This fixed axle carries the rear wheel of a duct crawler's track and stands out from a 9.5 mm thick aluminium slider with a 16 mm bore, counterbored 19.4 mm wide and 1.5 mm deep at the back, where it must not protrude. Measured from the slider's outer face, two bearings of 10 mm bore span 1.0 to 23.9 mm and need 0.2 mm of end float, followed by a washer of 6.2 mm bore and 1.9 mm thickness, a 3 mm thin nut and a dome nut, both M6. At 24 mm the wheel brings 190 N upwards and 470 N of belt pull along the track, plus 150 N along the axle at a radius of 62 mm; the duct is dusty and wet, and 240 are needed a year.

All load hangs on one end, so the root decides. At the inner bearing the upward and side loads give 13.7 N m and the belt 10.8 N m at right angles to it, 17.4 N m together. On a 10 mm section that is about 178 MPa. Stainless 303 yields from about 205 MPa, so the margin is thin but there. It also turns well and resists wash water.

The root is 16.04 mm, pressed into the 16 mm bore. A head 19 mm across and 1.3 mm thick sits in the counterbore, 0.2 mm below the surface, so that the wheel can't draw the axle out.

A 13 mm collar, 1 mm long, stops the inner bearing's inner ring. The seat runs on to a shoulder at 24.1 mm. The nuts clamp the washer against that shoulder, and the bearings keep their 0.2 mm. Press seat, bearing seat and thread are turned in one chucking, so they are concentric.

The model, in build123d:

```python
"""Idler axle. z = 0 is the back of its head, and the slider's outer face lies at z = 9.3; sizes named _X count from the crawler's middle."""

from build123d import *

PULLEY_X = 60  # inner face of the pulleys
HUB_L = 14
LEAD = 0.5  # lead-in of bores and shaft ends
RELIEF_W = 2
HUB_X = PULLEY_X + HUB_L
IDLER_BEARING, IDLER_SUNK, IDLER_FLOAT = (10, 22, 6), 0.6, 0.2  # two 6900-2RS, 17 apart, with end float between shoulder and washer
IDLER_BOSS_L = 9.5
IDLER_BEARING_X = (PULLEY_X - IDLER_BOSS_L, HUB_X - IDLER_SUNK - IDLER_BEARING[2])
SLIDER_X = 40
SLIDER_T = 9.5
AXLE_ROOT_D, AXLE_PRESS, AXLE_FIT, AXLE_HEAD_D, AXLE_HEAD_T = 16, 0.04, -0.01, 19, 1.3
AXLE_SUNK = 0.2
AXLE_END_X = HUB_X + 10.5
AXLE_RELIEF_D = 4.5
ABUTMENT_D = 13
AXLE_SHOULDER_X = HUB_X - IDLER_SUNK + IDLER_FLOAT


class Turned(BasePartObject):
    """A body of revolution about z, from its (diameter, z) corners."""

    def __init__(self, corners, mode=Mode.ADD):
        wire = Wire.make_polygon([(d / 2, 0, z) for d, z in corners])
        super().__init__(Solid.revolve(Face(wire), 360, Axis.Z), mode=mode)


AXLE_X = SLIDER_X + AXLE_SUNK


def axle_profile():
    """(diameter, z) along the idler axle, from its head."""
    z = lambda x: x - AXLE_X
    press, seat, root = AXLE_ROOT_D + AXLE_PRESS, IDLER_BEARING[0] + AXLE_FIT, z(SLIDER_X + SLIDER_T)
    abutment, shoulder = z(IDLER_BEARING_X[0]), z(AXLE_SHOULDER_X)
    return [(AXLE_HEAD_D, 0), (AXLE_HEAD_D, AXLE_HEAD_T), (press, AXLE_HEAD_T), (press, root - LEAD), (press - LEAD, root), (ABUTMENT_D, root), (ABUTMENT_D, abutment),
            (seat, abutment), (seat, shoulder - 0.3), (seat - 0.6, shoulder), (AXLE_RELIEF_D, shoulder), (AXLE_RELIEF_D, shoulder + RELIEF_W),
            (6, shoulder + RELIEF_W), (6, z(AXLE_END_X) - 0.7), (4.6, z(AXLE_END_X))]


with BuildPart() as axle:
    Turned([(0, 0), *axle_profile(), (0, AXLE_END_X - AXLE_X)])

result = axle.part
```
